Design the open-topped box for the robot's electronics. It slides in forward between two runners 320 mm apart and docks. Measure x from the middle and z from the underside.

Front wall: two connectors at x = ±76, z = 90, each needing a 112 x 36 mm opening and M4 screws on 130 x 32 mm; two 8 mm guide pins at x = ±142, z = 36.

Contents, with M4 hole spacing:

- computer 170 x 130 x 55 mm (140 x 100)
- receiver 90 x 120 x 40 (70 x 100, one diagonal)
- router 100 x 70 x 26 (80 x 50, one diagonal)
- converter 110 x 70 x 30 (90 x 50, one diagonal)
- two circuit boards 140 x 80 (M3, 130 x 70)

They weigh about 3.5 kg and give off 65 W. An 80 mm fan, 25 m³/h, blows out at the rear.

Room: 360 mm long, and 150 mm high with a lid. Damp, dusty air; constant shaking. 40 a year.

A box that docks must slide freely yet stay tight against dust. I fold it from 2 mm 5052 aluminium, 318 mm wide, which leaves 1 mm beside each runner. It is 341 mm long. The corners close from 5 mm above the underside upward. Sealant fills their seams, and also the 4 x 4 mm bend relief at the foot of each; left open, it would let the fan draw in dust.

The 128 mm walls follow from the rear fan. Centred at z = 81, it reaches 121 mm, and the lid still fits within the 150.

Air enters through ten slots of 116 x 5 mm below the connectors, about 57 cm² in all, and leaves through seven slots in front of the fan. The fan stands behind the computer, the largest source of heat. At 25 m³/h the air warms by about 8 K.

The guide holes are 8.5 mm for 8 mm pins. The floor has 4.5 mm holes for the units' screws and 4.2 mm holes for pressed-in board posts. Pressed-in nuts in the side walls take the lid's screws, so no loose nut can fall among the boards.

The part in CadQuery (millimetres):

```python
"""Electronics tray. A deep box with closed corners, whose seams are filled with sealant. Air enters under its plugs and leaves by a fan at the rear, each way through a filter."""

import cadquery as cq

SIDES = (-1, 1)  # left, right
PLATE = 2
BRACKET = 3
BEND_R = 2
CLEAR = {3: 3.4, 4: 4.5, 5: 5.5, 6: 6.6, 8: 9}  # ISO 273 clearance holes
CLINCH_HOLE = 5.4
STANDOFF_HOLE = 4.2
TUBE = 25
FRAME_LOW = 161
FRAME_TOP = FRAME_LOW + TUBE
ISOLATOR_H = 30
CAGE = 20
CAGE_LOW = FRAME_TOP + ISOLATOR_H + CAGE
FAN_SCREWS = 71.5
TRAY_HALF = 159
TRAY_Y = (-81, 260)
TRAY_WALL = 128
DAMPER_H = 25
RUNNER_Z = CAGE_LOW + DAMPER_H
TRAY_LOW = RUNNER_Z + BRACKET
TRAY_TOP, TRAY_RIM = TRAY_LOW + PLATE, TRAY_LOW + TRAY_WALL
LID_SCREWS = [(y, TRAY_RIM - 9) for y in (0, 200)]
PLUG_WINDOW = (112, 36)
PLUG_SCREWS = (130, 32)
PLUG_Z = 354
GUIDE_X = 142
GUIDE_Z = 300
GUIDE_HOLE = 8.5
INLET, INLET_Z, INLET_PITCH, INLET_FILTER = (116, 5), 298, 9, (256, 50)
TRAY_FAN_AT = (-48, 345)  # behind the computer's fins; about 25 m3/h through both filters keep the box's 65 W within 9 K of the air that it draws
BOARD_SCREWS = (130, 70)
CONTROLLER_AT, LOCK_BOARD_AT = (-76, 208), (76, 208)
PLUGS_X = (CONTROLLER_AT[0], LOCK_BOARD_AT[0])
UNITS = {  # middle, size, mounting holes, number of sockets
    "Computer": ((-48, 27, TRAY_TOP), (170, 130, 55), ((-70, -50), (70, -50), (-70, 50), (70, 50)), 7),
    "Navigation receiver": ((88, -3, TRAY_TOP), (90, 120, 40), ((-35, -50), (35, 50)), 6),
    "Router": ((-70, 130, TRAY_TOP), (100, 70, 26), ((-40, -25), (40, 25)), 4),
    "Converter": ((70, 130, TRAY_TOP), (110, 70, 30), ((-45, -25), (45, 25)), 7),
}


def corners(width, height, at=(0, 0)):
    return [(at[0] + i * width / 2, at[1] + j * height / 2) for i in SIDES for j in SIDES]


def block(xs, ys, zs):
    """A box between two values on each axis."""
    size = [abs(b - a) for a, b in (xs, ys, zs)]
    return cq.Workplane(origin=(min(xs), min(ys), min(zs))).box(*size, centered=False)


inset = PLATE + BEND_R


def channel(plane, low, high):
    """The section of the floor with a wall bent up at either end, low and high measured outside."""
    return (
        plane.moveTo(low, TRAY_WALL)
        .lineTo(low, inset)
        .tangentArcPoint((inset, -inset))
        .lineTo(high - inset, 0)
        .tangentArcPoint((inset, inset))
        .lineTo(high, TRAY_WALL)
        .lineTo(high - PLATE, TRAY_WALL)
        .lineTo(high - PLATE, inset)
        .tangentArcPoint((-BEND_R, -BEND_R))
        .lineTo(low + inset, PLATE)
        .tangentArcPoint((-BEND_R, BEND_R))
        .lineTo(low + PLATE, TRAY_WALL)
        .close()
    )


UNIT_SCREWS = [(at[0] + dx, at[1] + dy) for at, _, holes, _ in UNITS.values() for dx, dy in holes]
BOARD_POSTS = [p for at in (CONTROLLER_AT, LOCK_BOARD_AT) for p in corners(*BOARD_SCREWS, at)]

half, rear, front = TRAY_HALF - inset, TRAY_Y[0] + inset, TRAY_Y[1] - inset
tray = channel(cq.Workplane("XZ", origin=(0, front, 0)), -TRAY_HALF, TRAY_HALF).extrude(front - rear)
tray = tray.union(channel(cq.Workplane("YZ", origin=(-half, 0, 0)), *TRAY_Y).extrude(2 * half))
for s, end in zip(SIDES, TRAY_Y):
    tray = tray.union(block((s * (TRAY_HALF - PLATE), s * TRAY_HALF), TRAY_Y, (inset + 1, TRAY_WALL)))
    tray = tray.union(
        block((PLATE + 0.2 - TRAY_HALF, TRAY_HALF - PLATE - 0.2), (end - s * PLATE, end), (inset + 1, TRAY_WALL))
    )

# The windows and screw holes of both docking connectors, the air inlet and the guide holes
plugs = [(x, PLUG_Z - TRAY_LOW) for x in PLUGS_X]
inlets = [(s * INLET_FILTER[0] / 4, INLET_Z - TRAY_LOW + k * INLET_PITCH) for s in SIDES for k in range(-2, 3)]
front_cutouts = (
    cq.Workplane("XZ", origin=(0, TRAY_Y[1], 0))
    .pushPoints(plugs)
    .rect(*PLUG_WINDOW)
    .pushPoints([p for at in plugs for p in corners(*PLUG_SCREWS, at)])
    .circle(CLEAR[4] / 2)
    .pushPoints(inlets)
    .slot2D(*INLET)
    .pushPoints([(s * GUIDE_X, GUIDE_Z - TRAY_LOW) for s in SIDES])
    .circle(GUIDE_HOLE / 2)
    .extrude(PLATE)
)
tray = tray.cut(front_cutouts)

# The fan's grille and screw holes
fan = (TRAY_FAN_AT[0], TRAY_FAN_AT[1] - TRAY_LOW)
rear_cutouts = cq.Workplane("XZ", origin=(0, TRAY_Y[0], 0))
for k in range(-3, 4):
    rear_cutouts = rear_cutouts.pushPoints([(fan[0], fan[1] + 10 * k)]).slot2D(75 - 3 * k * k, 7)
rear_cutouts = rear_cutouts.pushPoints(corners(FAN_SCREWS, FAN_SCREWS, fan)).circle(CLEAR[4] / 2).extrude(-PLATE)
tray = tray.cut(rear_cutouts)

lid_holes = (
    cq.Workplane("YZ")
    .pushPoints([(y, z - TRAY_LOW) for y, z in LID_SCREWS])
    .circle(CLINCH_HOLE / 2)
    .extrude(2 * TRAY_HALF, both=True)
)
floor_holes = (
    cq.Workplane("XY")
    .pushPoints(UNIT_SCREWS)
    .circle(CLEAR[4] / 2)
    .pushPoints(BOARD_POSTS)
    .circle(STANDOFF_HOLE / 2)
    .extrude(PLATE)
)
result = tray.cut(lid_holes).cut(floor_holes)
```
